- In a robot hand one small motor swings the thumb across the palm, and a second one, which rides on this piece, bends it.
- Datum: the swing axis and the swing motor's mid-plane.
- Swing motor: a 6 mm shaft with a 0.5 mm flat and an M3 thread in its end. The shaft's 11 mm flange faces this piece, 4.8 mm ahead of the mid-plane. Travel 90°.
- Thumb motor: a body 12 × 12 mm, from 10 to 42 mm above the thumb's knuckle. M2 threads in its sides 16 and 36 mm above the knuckle; leads leave a side at 26 mm.
- The knuckle lies 52.6 mm below the swing axis and 24.5 mm ahead of the mid-plane. The thumb motor leans 25° from upright, towards the front at its lower end.
- The thumb is 81 mm long from the knuckle. Its motor gives 0.9 N m at peak, so 11 N at the tip.
- 200 a year.

The swing shaft wants a thin cheek and the thumb's motor a firm grip, so the piece is a flat tongue that widens into a fork. It is milled from 7075 and anodised black.

The cheek is 3.2 mm thick and 15 mm wide. A D-shaped hole on the shaft's flat carries the torque, and one screw in the shaft's end clamps the cheek to the flange. With 11 N at the thumb's tip, about 133 mm from the flange's edge, the cheek bends under 1.5 N m. Its section of 25.6 mm³ sees about 57 MPa.

The fork leans 25° with the motor. Its two walls, about 3 mm thick, stand 12.2 mm apart, so the 12 mm body slides in from below with 0.2 mm of play. The fork's root lies 2 mm beyond the motor's end.

Two M2 screws through one wall hold the motor. The leads stand out of its other side, so the wall there has a slot 4 mm wide, open to the wall's lower end, and they pass along it as the motor slides in. With a closed hole, the 12 mm of wall below it would leave them only the 0.2 mm of play, and the motor couldn't go in. 5.5 mm of wall stay on each side of the slot.

The part in CadQuery (millimetres):

```python
"""Thumb base. A cheek on the swing motor's shaft, with a fork for the thumb's motor."""

import math
import cadquery as cq


def cos(degrees):
    return math.cos(math.radians(degrees))


def sin(degrees):
    return math.sin(math.radians(degrees))


CLEARANCE = {2: 2.4, 3: 3.4, 4: 4.5, 5: 5.5, 6: 6.6}
PLAY = 0.04
MICRO = 12
MICRO_HEAD = 9
MICRO_BODY = (10, 42)
MICRO_SCREWS = (16, 36)
MICRO_SHAFT = 6
FINGER_HALF = 8
FINGER_GAP = 0.3
THUMB_LEAN = 25
THUMB_REACH = 58
THUMB_WALL, THUMB_LEADS = 3, 26
THUMB_KNUCKLE = cq.Plane(
    origin=(0, -THUMB_REACH * sin(THUMB_LEAN), -THUMB_REACH * cos(THUMB_LEAN)),
    xDir=(0, cos(THUMB_LEAN), -sin(THUMB_LEAN)),
    normal=(0, sin(THUMB_LEAN), cos(THUMB_LEAN)),
)
THUMB_PAD = cq.Plane(
    origin=THUMB_KNUCKLE.toWorldCoords((-MICRO / 2, 0, 0)),
    xDir=(1, 0, 0),
    normal=(0, -cos(THUMB_LEAN), sin(THUMB_LEAN)),
)
THUMB_PAD_SCREWS = [(0, z) for z in MICRO_SCREWS]
CHEEK = (-FINGER_HALF, -MICRO_HEAD / 2 - FINGER_GAP)


def on_fork(across, up):
    corner = THUMB_KNUCKLE.toWorldCoords((across, 0, up))
    return (corner.y, corner.z)


def at_corners(corners):
    """Picks the edges along x that stand on corners (y, z)."""
    return lambda edge: any(math.dist(edge.Center().toTuple()[1:], corner) < 1e-3 for corner in corners)


near, far, tips, crotch = MICRO / 2, MICRO / 2 + THUMB_WALL, MICRO_BODY[0] + 2, MICRO_BODY[1] + 2
root = [(y, (crotch + THUMB_WALL - THUMB_REACH - y * sin(THUMB_LEAN)) / cos(THUMB_LEAN)) for y in CHEEK]
inside = [on_fork(-near, crotch), on_fork(near + 0.2, crotch)]
outside = [on_fork(-far, crotch + THUMB_WALL), on_fork(-far, tips), on_fork(far, tips), on_fork(far, crotch + THUMB_WALL)]

base = (
    cq.Workplane("YZ")
    .polyline([
        (CHEEK[1], 9), (CHEEK[0], 9), root[0], outside[0], outside[1], on_fork(-near, tips), inside[0],
        inside[1], on_fork(near + 0.2, tips), outside[2], outside[3], root[1],
    ])
    .close()
    .extrude(9, both=True)
)
base = base.edges("|X").filter(at_corners(root + inside)).fillet(2)
base = base.edges("|X").filter(at_corners(outside)).fillet(1.5)

base = base.intersect(
    cq.Workplane("XZ", origin=(0, 10, 0))
    .center(0, -THUMB_REACH / 2)
    .slot2D(THUMB_REACH + 15, 15, 90)
    .extrude(50)
)

# A round section with a flat.
shaft_radius = (MICRO_SHAFT + PLAY) / 2
flat = shaft_radius - 0.5
half_flat = math.sqrt(shaft_radius**2 - flat**2)
base = base.cut(
    cq.Workplane("XZ", origin=(0, CHEEK[1], 0))
    .moveTo(flat, -half_flat)
    .lineTo(flat, half_flat)
    .threePointArc((-shaft_radius, 0), (flat, -half_flat))
    .close()
    .extrude(CHEEK[1] - CHEEK[0])
)

base = base.cut(
    cq.Workplane(THUMB_PAD)
    .pushPoints(THUMB_PAD_SCREWS)
    .circle(CLEARANCE[2] / 2)
    .extrude(THUMB_WALL)
)

# way for the leads, open below: they slide in with the motor
base = base.cut(
    cq.Workplane(THUMB_PAD)
    .workplane(offset=-MICRO)
    .center(0, THUMB_LEADS / 2)
    .slot2D(THUMB_LEADS + 4, 4, 90)
    .extrude(-THUMB_WALL)
)

result = base
```
